Currents in a closed cage of bars and end rings turn the rotor of this pump's motor. The cage is to be designed together with the slots of its steel stack. Sizes count from the rotor's axis and mid-length.
- Stack: stamped sheets, 53.4 mm in diameter and 70 mm long, with a 16.5 mm bore.
- Stator: 54 mm bore, 24 straight slots, four poles at 50 Hz. The finished rotor is slid in from one end.
- The winding's end turns begin at radius 28 mm, the bearing housings at ±51 mm.
- The motor gives about 100 W at 1,400 rpm, and up to 1.6 N m.
- It must start evenly from any position.
- 20,000 are needed a year.

Bars and rings must join without contact resistance, so the cage is die-cast in one shot through the slots of the stack. A380 fills narrow slots well, but it conducts less than half as well as pure aluminium. The section makes up for that: 18 bars of 34 mm² each.

The bars are pear-shaped, which leaves steel teeth of an even 3.7 mm between them. Each slot opens to the air gap by a 1 mm mouth. A closed bridge of iron there would let flux leak round the bar.

The bars are skewed by 15°, one stator slot, so that the rotor doesn't lock onto the stator's teeth when it starts.

With four poles and 18 bars, a ring carries 1/(2 sin 20°) = 1.5 times the current of a bar. It has 94 mm², nearly three times a bar's section. The rings are 8 mm long and 52.4 mm across, so they pass through the stator, and they taper to leave the die.

The model, in FreeCAD:

```python
"""Cage."""

from math import asin, cos, degrees, radians, sin

import FreeCAD as App
import Part
from FreeCAD import Vector

STACK_L = 70
SLOTS = 24
BARS, BAR_R, BAR_CENTRE, BAR_FOOT, SKEW, RING_IN, RING_OUT, RING_L = 18, 2.25, 23.5, 16, 360 / SLOTS, 14, 26.2, 8
BAR_MOUTH, BAR_TOP = 1, 26.65


def revolved(points):
    """Revolves an outline of (radius, place on the axis) about z."""
    outline = [Vector(r, 0, z) for r, z in points]
    face = Part.Face(Part.makePolygon(outline + outline[:1]))
    return face.revolve(Vector(0, 0, 0), Vector(0, 0, 1), 360)


def arc_points(centre, r, start, end):
    """Start, middle and end of an arc about (centre, 0), at the low end of the stack."""
    angles = [radians(a) for a in (start, (start + end) / 2, end)]
    return [Vector(centre + r * cos(a), r * sin(a), -STACK_L / 2) for a in angles]


def pear(count, outer, inner, r, mouth, top):
    """One of count slots between teeth of even width, round about its outer and its inner centre."""
    a = 180 / count
    m = degrees(asin(mouth / 2 / r))
    left = arc_points(outer, r, m, 90 + a)
    nose = arc_points(inner, r - (outer - inner) * sin(radians(a)), 90 + a, 270 - a)
    right = arc_points(outer, r, -90 - a, -m)
    corners = [Vector(top, y, -STACK_L / 2) for y in (-mouth / 2, mouth / 2)]
    return Part.Wire([
        Part.Arc(*left).toShape(),
        Part.makeLine(left[2], nose[0]),
        Part.Arc(*nose).toShape(),
        Part.makeLine(nose[2], right[0]),
        Part.Arc(*right).toShape(),
        Part.makeLine(right[2], corners[0]),
        Part.makeLine(corners[0], corners[1]),
        Part.makeLine(corners[1], left[0]),
    ])


def rotor_bars(top):
    """Skewed by one stator slot; each slot has a mouth, so that no iron bridges its bar."""
    foot = Vector(0, 0, -STACK_L / 2)
    spine = Part.Wire([Part.makeLine(foot, Vector(0, 0, STACK_L / 2))])
    helix = Part.makeHelix(STACK_L * 360 / SKEW, STACK_L, 1)
    helix.translate(foot)

    sweep = Part.BRepOffsetAPI.MakePipeShell(spine)
    sweep.setAuxiliarySpine(helix, False, 0)
    sweep.add(pear(BARS, BAR_CENTRE, BAR_FOOT, BAR_R, BAR_MOUTH, top))
    sweep.build()
    sweep.makeSolid()
    bar = sweep.shape()
    return [bar.rotated(Vector(0, 0, 0), Vector(0, 0, 1), i * 360 / BARS - SKEW / 2) for i in range(BARS)]


low, high = STACK_L / 2, STACK_L / 2 + RING_L
ring = revolved([(RING_IN, low), (RING_OUT, low), (RING_OUT - 0.5, high), (RING_IN + 0.5, high)])
cage = ring.multiFuse([ring.mirror(Vector(0, 0, 0), Vector(0, 0, 1))] + rotor_bars(BAR_TOP))

result = cage
Part.show(result)
```
